The rear edge of a flatbed's frame, 2,000 mm long, also has to let out the hydrogen that the battery gives off on charge. It meets side members of 120 x 55 x 6 mm channel at square corners, with their backs outward, and the deck lies on top. Stake pockets 50 mm wide are welded outside at the middle and 975 mm to each side. Inside, girders stand from 600 mm off the middle outward. The gas comes through three beams that together pass as much as one opening of 81 cm²; with this member added, at least 60 cm² must remain. One per cart, 120 a year.

To meet the side members cleanly I use the same channel, 120 x 55 x 6 mm in S235, sawn to 2,000 mm with both ends mitred at 45°.

The gas outlet is a row of eight 50 mm holes drilled in the back. They pass 8 x 19.6 = 157 cm². In series with the 81 cm² before them, 1 / √(1/81² + 1/157²) leaves 72 cm², above the 60 required.

Hydrogen rises, so the row lies high, 15 mm above the channel's middle, with 20 mm from the holes to the deck. At a pitch of 150 mm the inner holes start 50 mm from the middle, 25 clear of the stake pocket. The outer ones end at 550 mm, before the girders.

CAD program (CadQuery, mm):

```python
"""Vented rim."""

import cadquery as cq

DECK_W = 2000
FRAME_TOP = 540
RIM_H = 120
RIM_W = 55
RIM_T = 6
VENT_D, VENT_Z, VENT_PITCH, VENT_COUNT = 50, 495, 150, 8  # in the rear three cross beams and the rear rim


def channel(length, width, leg, wall, mitred=False):
    """A channel along x: its back on z = 0, its legs toward +z."""
    # Folded channel; its root radii of one wall aren't drawn
    part = (
        cq.Workplane("XY")
        .box(length, width, leg, centered=(True, True, False))
        .cut(
            cq.Workplane("XY", origin=(0, 0, wall))
            .box(length, width - 2 * wall, leg, centered=(True, True, False))
        )
    )
    if mitred:
        part = part.intersect(
            cq.Workplane("XZ")
            .polyline([
                (-length / 2, 0),
                (length / 2, 0),
                (length / 2 - leg, leg),
                (-length / 2 + leg, leg),
            ])
            .close()
            .extrude(width, both=True)
        )
    return part


def vent_holes(height):
    """In the back of a channel of that height under the deck, with y up."""
    return [((k - (VENT_COUNT - 1) / 2) * VENT_PITCH, VENT_Z - FRAME_TOP + height / 2) for k in range(VENT_COUNT)]


def make_end_rim():
    return channel(DECK_W, RIM_H, RIM_W, RIM_T, mitred=True)


result = make_end_rim().cut(
    cq.Workplane("XY")
    .pushPoints(vent_holes(RIM_H))
    .circle(VENT_D / 2)
    .extrude(RIM_T)
)
```
